Two of these tubes cross behind a doll stroller's seat and pull its sides together as it folds. From the middle rivet, the end rivets lie 184.6 mm to each side, and all rivets are 4 mm and parallel. At the middle the two tubes are separated by a 3 mm spacer with 0.2 mm play on each face, yet the four ends must lie in one plane. At the narrowest point of the fold, neighbouring ends are only about 46 mm apart. The load along the tube is an estimated 150 N at most. Tube stock is 11 x 0.6 mm, shared with the rest of the frame, and the yearly need is 200,000.

Straight tubes would put one pair of ends 14.4 mm behind the other. Each tube therefore bows 7.2 mm at the middle: half its diameter, 0.2 mm play and half the spacer. Both tubes are the same piece, one turned over.

The middle is flat for 44 mm between bend corners, so the spacer seats squarely, and then slopes back over 66 mm on each side. Where the slope ends, 88 mm from the middle, the folded tubes are already 22 mm apart sideways, so they do not touch.

It is S235 steel, bent on a CNC bender at 55 mm radius to spare the thin wall, then drilled and powder coated. The middle hole cuts the fibres that the bow loads most and leaves a modulus of about 23 mm³. Even without help from the other tube, 150 N x 7.2 mm gives 47 MPa.

The model, in CadQuery:

```python
"""Rear cross tube."""

from math import asin, atan, atan2, cos, degrees, hypot, radians, sin, tan
import cadquery as cq

TUBE, BEND_R = 11, 55
TUBE_WALL = 0.6
END = 5  # tube beyond its last rivet
TUBE_HOLE = 4.3
PLAY = 0.2  # between neighbours on one rivet; the riveter stops at a set height, so that the pivots stay free
HALF_TRACK = 121
MAIN_PIVOT = cq.Vector(-2, 0, 260)
HANDLE_SLOPE, REAR_SLOPE = 42, 67.5
STRAP_AT, UPPER_AT = 60, 256  # up the handle tube from the main pivot
CORNER_AT = 171  # down the rear leg from its pivot
STRAP_DROP = 14.5  # rear leg pivot below the handle tube
BOW_FLAT, BOW_RUN = 22, 66  # cross tubes: half the middle straight, and the slope beside it
LEAF = 3
FLANGE_OFF = 9.5
FLANGE_HOLE = 12.5
LINK_THICK = 4.4


def way(angle):
    """Unit vector in the side view."""
    return cq.Vector(cos(radians(angle)), 0, sin(radians(angle)))


def slope(vector):
    return degrees(atan2(vector.z, vector.x))


def tangent(angle, radius):
    """From the start of a bend to its corner."""
    return radius * tan(radians(abs(angle)) / 2)


UP_HANDLE, DOWN_REAR = way(180 - HANDLE_SLOPE), way(180 + REAR_SLOPE)
STRAP_RIVET, UPPER_PIVOT = (MAIN_PIVOT + UP_HANDLE * at for at in (STRAP_AT, UPPER_AT))
REAR_PIVOT = STRAP_RIVET + way(-90 - HANDLE_SLOPE) * STRAP_DROP
CORNER = REAR_PIVOT + DOWN_REAR * CORNER_AT
R, LAYER = TUBE / 2, LEAF + PLAY
FIRST = HALF_TRACK - R - PLAY
REAR_Y = FIRST - FLANGE_HOLE
INSIDE, OUTSIDE = FLANGE_OFF - PLAY - R, FLANGE_OFF + LAYER + R  # a cross tube's axis from its bracket's pivot
LINKS = 2 * (LINK_THICK + PLAY)
TOGGLE = LINKS + 2 * LAYER
BOW = R + PLAY + LEAF / 2
BEHIND = way(slope(UPPER_PIVOT - CORNER) + 90 - degrees(asin((OUTSIDE + TOGGLE - INSIDE) / (UPPER_PIVOT - CORNER).Length)))
REAR_ENDS = CORNER + BEHIND * (OUTSIDE + TOGGLE), UPPER_PIVOT + BEHIND * INSIDE
REAR_SPAN = hypot((REAR_ENDS[1] - REAR_ENDS[0]).Length, 2 * REAR_Y)

start = -REAR_SPAN / 2 - END
angle = degrees(atan(BOW / BOW_RUN))
cut = tangent(angle, BEND_R)
dx, dy = cut * cos(radians(angle)), cut * sin(radians(angle))
foot = BOW_FLAT + BOW_RUN

path = (
    cq.Workplane("XY")
    .moveTo(start, 0)
    .lineTo(-foot - cut, 0)
    .tangentArcPoint((-foot + dx, dy), relative=False)
    .lineTo(-BOW_FLAT - dx, BOW - dy)
    .tangentArcPoint((-BOW_FLAT + cut, BOW), relative=False)
    .lineTo(BOW_FLAT - cut, BOW)
    .tangentArcPoint((BOW_FLAT + dx, BOW - dy), relative=False)
    .lineTo(foot - dx, dy)
    .tangentArcPoint((foot + cut, 0), relative=False)
    .lineTo(-start, 0)
)

holes = (
    cq.Workplane("XZ")
    .pushPoints([(-REAR_SPAN / 2, 0), (0, 0), (REAR_SPAN / 2, 0)])
    .circle(TUBE_HOLE / 2)
    .extrude(2 * TUBE, both=True)
)

result = (
    cq.Workplane("YZ", origin=(start, 0, 0))
    .circle(R)
    .circle(R - TUBE_WALL)
    .sweep(path)
    .cut(holes)
)
```
